Squeezing this rocker's handle upward by 12 degrees lifts a toothed feed wheel off the steel strap in a hand tool that is carried all shift. It swings on an 11 mm shaft through a body lug 31.5 mm wide that ends 9 mm right of the pivot, and holds the wheel, 32 mm across and 16 mm wide, on an axle 15 mm right of and 29.5 mm below the pivot, in needle bearings of 20 x 12 mm in front and 26 x 16 mm behind; a 7 mm spring pushes it to the right 23 mm above the pivot, a lever passes 39 mm above the pivot, an M4 screw must hold the shaft by its groove 8 mm behind the lug, and the wheel's lowest position must be adjustable. Strap tension presses the axle toward the pivot with 16 kN, two thirds of it on the front side; 2,000 a year are needed, tooling may cost 15,000 euros, and the maker's furnaces treat steel only.

The load runs from axle to pivot, so the rocker works mainly as a strut, and light A356 will do even unaged, which the furnaces require. A pressure die would exceed the tooling limit, so it is cast by gravity, with 2 degrees of draft and filleted joints, then slotted and bored.

Two cheeks straddle the lug with 0.2 mm on each side. The rear one is 16.2 mm thick for its bearing, the front one 11.3 mm. The front pivot bore is the weak spot: 10,700 / (11 x 11.3) = 86 MPa, and its wear needs a test.

A bridge joins the cheeks 10.5 mm right of the pivot, just clear of the lug, and leaves the space below open for the wheel. The handle grows out of it, 16 mm thick with rounded edges, and reaches about 140 mm from the pivot. A boss at its root takes the spring in an 8.5 mm bore, closed by an M10 plug. An M5 screw through the bridge meets the lug and sets the wheel's lowest position.

The model, in CadQuery:

```python
"""Rocker. x runs right, y back from the front cheek's face, and z up; the pivot is at x = 88, z = 60."""

from math import asin, atan2, cos, degrees, dist, radians, sin, tan
import cadquery as cq

CUP_FIT = 0.03
MID = 21
BODY_TOP = 108
PIVOT = (88, 60)
PIVOT_D = 11
AXLE = (103, 30.5)
FRONT_BEARING, REAR_BEARING = (14, 20, 12), (20, 26, 16)  # ISO 3245 drawn cups
CHEEK_Y, REAR_Y, BRIDGE_X, BRIDGE_Z, DRAFT = 11.3, (43.2, 59.4), 98.5, 48.5, 2
ROCKER_BACK = [(112, 47, 14), (97, 71, 6), (92, 71, 6), (*PIVOT, 12.5)]
FRONT_CHEEK = [*ROCKER_BACK, (76, 42, -8), (*AXLE, 15.5), (106, 29.5, 14)]
REAR_CHEEK = [*ROCKER_BACK, (*AXLE, 23)]
HANDLE_W, HANDLE_EDGE, CHEEK_EDGE, BLEND, BOSS_X, BOSS_TOP, BOSS_R = 16, 2.5, 1.5, 4, 124, 91, 7
HANDLE = [(BRIDGE_X - 1, PIVOT[1], 0), (116, 57, 5), (138, 30, -24), (223.5, 39.5, 4), (138, 51, 20),
          (BOSS_X + 5, 77.5, -5), (BOSS_X, BOSS_TOP, 0), (BRIDGE_X - 1, BOSS_TOP, 0)]
SPRING_Z = 83
SPRING_BORE = 8.5
PLUG = 10
GAP_SCREW = (38.5, 54)
GAP_SEAT = 118
KEEPER_Y = 51


def turned(point, angle, origin=(0, 0)):
    """A point given about origin, turned anticlockwise."""
    c, s = cos(radians(angle)), sin(radians(angle))
    return origin[0] + point[0] * c - point[1] * s, origin[1] + point[0] * s + point[1] * c


def belt(circles):
    """A wire of arcs and their tangents on the handle's middle plane, anticlockwise round circles (u, v, radius); a negative radius is hollow."""
    following = circles[1:] + circles[:1]
    lines = []
    for (*a, ra), (*b, rb) in zip(circles, following):
        way = degrees(atan2(b[1] - a[1], b[0] - a[0]) + asin((ra - rb) / dist(a, b)))
        lines.append((turned((0, -ra), way, a), turned((0, -rb), way, b)))
    wire = cq.Workplane("XZ", origin=(0, MID, 0)).moveTo(*lines[0][0])
    for (_, end), (next_start, _), circle in zip(lines, lines[1:] + lines[:1], following):
        wire = wire.lineTo(*end)
        if circle[2]:
            wire = wire.tangentArcPoint(next_start, relative=False)
    return wire.close().val()


def drafted(circles, length):
    """A belt drawn out along y from the handle's middle plane, narrowing by the draft."""
    root = belt(circles)
    end = root.offset2D(-abs(length) * tan(radians(DRAFT)), "intersection")[0]
    return cq.Workplane(obj=cq.Solid.makeLoft([root, end.translate(cq.Vector(0, length, 0))]))


def hole(plane, origin, d, depth):
    """The cutter of a hole into the face that looks along the plane's normal."""
    return cq.Workplane(plane, origin=origin).circle(d / 2).extrude(-depth)


def touches(edge, body):
    """Whether the middle of an edge lies on a body."""
    middle = cq.Vertex.makeVertex(*edge.positionAt(0.5).toTuple())
    return middle.distance(body.val()) < 0.01


def rocker_casting():
    """The rocker before its slot and bores, parted at the handle's middle plane."""
    # with the spring boss at its root
    handle = (
        drafted(HANDLE, -HANDLE_W / 2)
        .union(drafted(HANDLE, HANDLE_W / 2))
        .faces("<Y or >Y").edges(">Z").fillet(BOSS_R)
    )
    handle = (
        handle.edges()
        .filter(lambda e: e.Center().x > BOSS_X - 1 and abs(e.Center().y - MID) > HANDLE_W / 2 - 0.1)
        .fillet(HANDLE_EDGE)
    )
    cheeks = (
        drafted(FRONT_CHEEK, -MID)
        .faces("<Y").edges().fillet(CHEEK_EDGE)
        .union(drafted(REAR_CHEEK, REAR_Y[1] - MID))
    )
    return (
        cheeks.union(handle)
        .edges()
        .filter(lambda e: e.Center().x > BRIDGE_X and touches(e, cheeks) and touches(e, handle))
        .fillet(BLEND)
    )


slot = (
    cq.Workplane("XZ", origin=(0, CHEEK_Y, 0))
    .polyline([(0, 0), (BOSS_X + 5, 0), (BOSS_X + 5, BRIDGE_Z), (BRIDGE_X, BRIDGE_Z), (BRIDGE_X, BODY_TOP), (0, BODY_TOP)])
    .close()
    .extrude(-(REAR_Y[0] - CHEEK_Y))
)

result = (
    rocker_casting()
    .cut(slot)
    .cut(hole("XZ", (PIVOT[0], 0, PIVOT[1]), PIVOT_D, REAR_Y[1]))
    .cut(hole("XZ", (AXLE[0], 0, AXLE[1]), FRONT_BEARING[1] - CUP_FIT, MID))
    .cut(hole("ZX", (AXLE[0], REAR_Y[1], AXLE[1]), REAR_BEARING[1] - CUP_FIT, MID))
    .cut(hole("YZ", (BOSS_X, MID, SPRING_Z), SPRING_BORE, BOSS_X - BRIDGE_X))
    .cut(hole("YZ", (BOSS_X, MID, SPRING_Z), PLUG, PLUG + 3))
    .cut(hole("YZ", (GAP_SEAT, *GAP_SCREW), 5, GAP_SEAT - BRIDGE_X))
    .cut(hole("YZ", (GAP_SEAT + 10, *GAP_SCREW), 14, 10))  # seat of the lock nut
    .cut(hole("YZ", (PIVOT[0], KEEPER_Y, PIVOT[1]), 4, 13))
)
```
